A small plastic foot on a pool robot must grip wet tile, liner or concrete when the robot reverses, and it needs a tread that can be replaced by hand.

The foot's lower rim is an arc; measure from its centre. The plate is 3 mm thick. Along its edge runs a bead 4.5 mm wide, from radius 37.5 to 39.5 mm. Rim and bead are 34 mm long, measured straight across. The tread's running face must lie at radius 42 mm, because that sets how far the robot is lifted.

Sideways there is 9 mm between the hull and the moving track, and the plate's middle is 4.3 mm from the hull. The tread carries up to 27 N and is dragged lightly over the floor whenever the robot drives forward. Chlorinated water and sun. One per robot, 40,000 a year.

EPDM stands chlorine and sun and grips when wet. It also stretches enough to fasten itself, so there is no glue or screw and the owner can change it.

The shoe is a curved channel 7 mm wide, which leaves 0.8 mm to the hull and 1.2 mm to the track. Inside it is an exact negative of the rim. Its lips close to 3 mm above the bead and snap over it, 0.75 mm on each side.

Under the bead 2.5 mm of rubber is left to wear. As it wears, the robot's lift falls by the same amount, so the shoe is a service part.

The shoe runs 2 mm past the rim at both ends, and these closed ends stop it creeping along the arc when the floor drags it.

It is pressed in a mould parted round its back, and its lips strip off the core.

The model, in build123d:

```python
"""Foot shoe."""

import math
from build123d import *

WALL = 3
BOW = None  # a corner whose blend takes the whole of both sides
SOLE_R = 42
SOLE_HALF = 17


def tan(angle):
    return math.tan(math.radians(angle))


def contour(corners, at, grow=0.0, soft=False):
    """A closed outline through corners (u, v, how far its rounding reaches along each side), each side moved out by grow.
    at(u, v) puts it in space. Roundings are arcs; soft ones, for the sculpted forms, are parabolas."""
    points, reach = [Vector(*c[:2]) for c in corners], [c[2] if len(c) > 2 else 0 for c in corners]
    count = len(points)
    way = math.copysign(1, sum(points[i - 1].cross(points[i]).Z for i in range(count)))
    normals = [(points[i] - points[i - 1]).normalized().cross(Vector(0, 0, way)) for i in range(count)]
    turns = list(zip(normals, normals[1:] + normals[:1]))
    points = [p + (a + b) * (grow / (1 + a.dot(b))) for p, (a, b) in zip(points, turns)]
    if not soft:
        reach = [r and max(r + grow * way * a.cross(b).Z / (1 + a.dot(b)), r / 5) for r, (a, b) in zip(reach, turns)]

    def leave(i, j):
        side = points[j % count] - points[i]
        return points[i] + side.normalized() * (side.length - reach[j % count] if reach[i] is BOW else reach[i])

    edges = []
    for i in range(count):
        before, corner, after, following = (at(p.X, p.Y) for p in (leave(i, i - 1), points[i], leave(i, i + 1), leave((i + 1) % count, i)))
        if reach[i] != 0:
            edges.append(Edge.make_bezier(before, corner, after) if soft or reach[i] is BOW else Edge.make_tangent_arc(before, corner - before, after))
        if (following - after).length > 1e-6:
            edges.append(Edge.make_line(after, following))
    return Wire(edges)


def ruled(*wires):
    """A solid with straight sides from each outline to the next: planes and cones wherever the edges allow."""
    faces = [Face(wires[0]), Face(wires[-1])]
    for lower, upper in zip(wires, wires[1:]):
        for a, b in zip(lower.edges(), upper.edges()):
            p, q, r, s = a @ 0, a @ 1, b @ 1, b @ 0
            if a.geom_type == b.geom_type == GeomType.LINE and abs((q - p).cross(s - p).normalized().dot(r - p)) < 1e-7:
                faces.append(Face(Wire.make_polygon([p, q, r, s])))
            elif a.geom_type == b.geom_type == GeomType.CIRCLE and (b.arc_center - a.arc_center).cross(a.normal()).length + (a % 0 - b % 0).length + (a % 1 - b % 1).length < 1e-6:
                faces.append(Face.revolve(Edge.make_line(p, s), math.degrees(a.length / a.radius), Axis(a.arc_center, (p - a.arc_center).cross(a % 0))))
            else:
                faces.append(Face.make_surface_from_curves(a, b))
    return Solid(Shell(faces)).fix()


def stacked(rows):
    """A solid through plan outlines: rows of (z, corners, grow)."""
    return ruled(*[contour(corners, lambda x, y: Vector(x, y, z), grow) for z, corners, grow in rows])


def upright(corners, z0, z1, grow=0.0, draft=0.0):
    """A plan outline (x, y) drawn from z0 to z1."""
    if not draft:
        return Solid.extrude(Face(contour(corners, lambda x, y: Vector(x, y, z0), grow)), (0, 0, z1 - z0))
    return stacked([(z0, corners, grow), (z1, corners, grow - abs(z1 - z0) * tan(draft))])


def oblong(u0, u1, v0, v1, reach=0):
    return [(u0, v0, reach), (u1, v0, reach), (u1, v1, reach), (u0, v1, reach)]


def turned(profile, plane=Plane.XY):
    """A profile (radius, height) turned about the plane's normal."""
    return Solid.revolve(Face(contour(profile, lambda r, h: plane.from_local_coords((r, 0, h)))), 360, Axis(plane.origin, plane.z_dir))


UP = (0, 0, 1)
OUT = (1, 0, 0)


def sole(inner, outer, width, half):
    """A length of ring about the sole's centre."""
    ring = turned([(inner, -width / 2), (outer, -width / 2), (outer, width / 2), (inner, width / 2)], Plane((0, 0, 0), UP, OUT))
    return ring & upright(oblong(-9, 9, -half, half), -50, 0)


def foot_rim():
    """The foot's edge, with the bead that the shoe snaps over."""
    return sole(SOLE_R - 9, SOLE_R - 3, WALL, SOLE_HALF) + sole(SOLE_R - 4.5, SOLE_R - 2.5, WALL + 1.5, SOLE_HALF)


with BuildPart() as shoe:
    add(sole(SOLE_R - 6.2, SOLE_R, 7, SOLE_HALF + 2))
    add(foot_rim(), mode=Mode.SUBTRACT)

result = shoe.part
```
